The nose of a survey drone is the gap between two plates, 30 mm apart and 100 mm wide at their front edge. One piece must close it, space the plates and house the telemetry radio. Datum: the lower plate's top face, on the centre line, 10 mm behind the front edge.

- M3 screws pass through both plates at x = ±43.
- Two 2.9 × 9.5 mm self-tapping screws come down through the 2 mm upper plate at x = ±17, 2 mm ahead of the datum.
- The radio is 72 × 14 × 18 mm. Two 6.35 mm threaded jacks stand 11 mm out of its underside at x = ±31 and pass through the 2 mm lower plate at the datum line.
- Each aerial nut needs 5 mm of thread below that plate.
- A flat name plate is taped to the front.
- Sand and salt spray; 50 a year.

With a pocket, small holes and open slots at only 50 a year, I print the block in PA12 powder. It does not corrode, and it lets the radio signal through.

The block is 100 × 20 × 30 mm and fills the gap. Its pocket, 74 × 18.5 mm, opens to the rear, so the front stays closed against sand and flat for the name plate. The jacks would stop the radio from sliding in, so two 6.8 mm slots in the floor run out to the rear edge.

The floor is 2.5 mm thick. With the 2 mm plate that leaves 6.5 mm of each jack below, enough for the aerial nut's 5 mm.

Solid ends, 13 mm wide, take the clamping of the M3 screws. Above the pocket 9 mm of material remains, and 2.3 mm pilot holes there give the self-tapping screws their full 7.5 mm of grip.

CAD program (FreeCAD, mm):

```python
"""End block. The nose. The telemetry radio slides in from astern, with its jacks in two slots."""

import FreeCAD as App
import Part
from FreeCAD import Vector

M3_CLEAR = 3.4
PLATE_GAP = 30
NOSE_Y, TAIL_Y = -197, 220
BLOCK_W, BLOCK_L, BLOCK_WALL = 100, 20, 2.5
BLOCK_SCREW_X = 43
NOSE_SCREW, NOSE_PILOT = (17, -189), 2.3
BLOCK_ROOM, NOSE_ROOM_H = 74, 18.5
SMA_X = 31
SMA_HOLE = 6.8
SIDES = (1, -1)


def both(points):
    """Points of the right half with their mirror images."""
    return [(side * x, *rest) for side in SIDES for x, *rest in points]


BLOCK_Y = (NOSE_Y + BLOCK_L / 2, TAIL_Y - BLOCK_L / 2)


def end_block(room):
    """Closes the plates at nose or tail; its room, of that height, opens toward +y."""
    block = Part.makeBox(BLOCK_W, BLOCK_L, PLATE_GAP, Vector(-BLOCK_W / 2, -BLOCK_L / 2, 0))
    block = block.makeFillet(1.5, [e for e in block.Edges if e.BoundBox.ZLength > 1])
    pocket = Part.makeBox(BLOCK_ROOM, BLOCK_L, room,
                          Vector(-BLOCK_ROOM / 2, BLOCK_WALL - BLOCK_L / 2, BLOCK_WALL))
    pocket = pocket.makeFillet(0.8, [e for e in pocket.Edges if e.BoundBox.YLength > 1])
    block = block.cut(pocket)
    for x, y in both([(BLOCK_SCREW_X, 0)]):
        block = block.cut(Part.makeCylinder(M3_CLEAR / 2, PLATE_GAP + 2, Vector(x, y, -1)))
    return block


block = end_block(NOSE_ROOM_H)
for x, y in both([(SMA_X, 0)]):
    slot = Part.makeCylinder(SMA_HOLE / 2, BLOCK_WALL, Vector(x, y, 0))
    slot = slot.fuse(Part.makeBox(SMA_HOLE, BLOCK_L, BLOCK_WALL, Vector(x - SMA_HOLE / 2, y, 0)))
    block = block.cut(slot.removeSplitter())
for x, y in both([(NOSE_SCREW[0], NOSE_SCREW[1] - BLOCK_Y[0])]):
    block = block.cut(Part.makeCylinder(NOSE_PILOT / 2, PLATE_GAP / 2, Vector(x, y, PLATE_GAP / 2)))

result = block.removeSplitter()
Part.show(result)
```
